We want one output sleeve for a worm gearbox that accepts two kinds of shaft. Positions run from the gearbox's mounting face, positive inward.

Outside: tapered bearings with 45 mm bores sit at 0 to 20 and 90 to 110 mm. Seals run on 45 mm at -12 to -4 and 114 to 122. The worm wheel has a 48 mm bore, a hub from 43 to 90 and a 14 × 9 × 36 key. The sleeve's ends belong at -13 and 123.

Inside: one shaft is 30 mm throughout. The other is 36 mm for its first 29 mm, then 30 mm, and ends at 101; its shoulder bears on the sleeve's near end, and an M10 screw pulls it in with a 38 mm washer, 5 mm thick. Both have an 8 × 7 × 63 key.

Torque reaches 200 N m. The second shaft also brings 7.1 kN radially at -117.5 mm. We make 240 a year.

Each diameter does one job. A 56 mm shoulder from 20 to 43 mm separates the first bearing from the wheel. The wheel's hub is then trapped between this shoulder and the second bearing, so it needs no ring or nut. The 45 mm ends continue outward as running faces for the seals. Untreated C45 is too soft for this: it has about 200 HB, and the seals' lips want at least 45 HRC, or they wear a groove and leak. Both faces, from -13 to -3 and from 113 to 123 mm, are therefore induction-hardened to that before they are ground. The case is only about 1 mm deep, since the wall round the washer's counterbore is 3 mm thick and should keep a tough core.

The bore is 36 mm for the first 30 mm, where the overhung shaft needs its thick neck, then 30 mm. At the far end a 39 mm counterbore, 21 mm deep, takes the washer. Its floor lies 1 mm beyond the shaft's end, so the screw really clamps.

The keyway for the inner shaft runs right through. The wheel's keyseat lies opposite: on the same side, only 0.2 mm of steel would remain between them.

C45 is turned and bored, the keyway is broached, the seal faces are induction-hardened, and seats, seal faces and bores are ground. Key pressure on the sleeve is about 81 MPa at 200 N m: 13.3 kN on 55 mm of straight key, which stands 3 mm out of the inner shaft.

CAD program (CadQuery, mm):

```python
"""Hollow shaft."""

import cadquery as cq

TAPER_FIT = 0.02
BOX_T = 110
COVER_FLANGE = 12
WHEEL_W = 24
STUB = 30
CHAMFER = 0.5

MID = BOX_T / 2
OUT_BEARING = (45, 75, 20)
HOLLOW_OUT = COVER_FLANGE + 1
WHEEL_BORE = 48
WHEEL_FROM, WHEEL_TO = MID - WHEEL_W / 2, BOX_T - OUT_BEARING[2]
NECK = (36, 30)  # the neck takes the overhung pinion's bending
STUB_KEYWAY = STUB / 2 + 3.3

BOTTOM, TOP = -HOLLOW_OUT, BOX_T + HOLLOW_OUT
NECK_TO, STUB_TO = BOTTOM + NECK[1], TOP - 21

# radii
SEAT_R = (OUT_BEARING[0] + TAPER_FIT) / 2
COLLAR_R = 56 / 2
WHEEL_R = (WHEEL_BORE - 0.03) / 2
NECK_R, STUB_R, END_R = NECK[0] / 2, STUB / 2, 39 / 2

# The seals run on the outer 10 of each end: induction-hardened to at least 45 HRC, about 1 deep, then ground
outer = [
    (SEAT_R - CHAMFER, BOTTOM),
    (SEAT_R, BOTTOM + CHAMFER),
    (SEAT_R, OUT_BEARING[2]),
    (COLLAR_R - CHAMFER, OUT_BEARING[2]),
    (COLLAR_R, OUT_BEARING[2] + CHAMFER),
    (COLLAR_R, WHEEL_FROM - CHAMFER),
    (COLLAR_R - CHAMFER, WHEEL_FROM),
    (WHEEL_R, WHEEL_FROM),
    (WHEEL_R, WHEEL_TO - CHAMFER),
    (WHEEL_R - CHAMFER, WHEEL_TO),
    (SEAT_R, WHEEL_TO),
    (SEAT_R, TOP - CHAMFER),
    (SEAT_R - CHAMFER, TOP),
]
inner = [
    (NECK_R + CHAMFER, BOTTOM),
    (NECK_R, BOTTOM + CHAMFER),
    (NECK_R, NECK_TO),
    (STUB_R + CHAMFER, NECK_TO),
    (STUB_R, NECK_TO + CHAMFER),
    (STUB_R, STUB_TO - CHAMFER),
    (STUB_R + CHAMFER, STUB_TO),
    (END_R, STUB_TO),
    (END_R, TOP - CHAMFER),
    (END_R + CHAMFER, TOP),
]
shaft = (
    cq.Workplane("XZ")
    .polyline(outer + inner[::-1])
    .close()
    .revolve(360, (0, 0, 0), (0, 1, 0))
)

# DIN 6885 keyseat for the wheel, on the -x side
KEY_LENGTH, KEY_WIDTH, KEY_DEPTH = 36, 14, 5.5
keyseat = (
    cq.Workplane(cq.Plane(
        origin=(KEY_DEPTH - WHEEL_BORE / 2, 0, (WHEEL_FROM + WHEEL_TO) / 2),
        xDir=(0, 0, 1),
        normal=(-1, 0, 0),
    ))
    .slot2D(KEY_LENGTH, KEY_WIDTH)
    .extrude(KEY_DEPTH + 1)
)

# DIN 6885 keyway, broached through the bore
keyway = (
    cq.Workplane("XY", origin=(0, 0, BOTTOM))
    .rect(STUB_KEYWAY, 8, centered=(False, True))
    .extrude(TOP - BOTTOM)
)

result = shaft.cut(keyseat).cut(keyway)
```
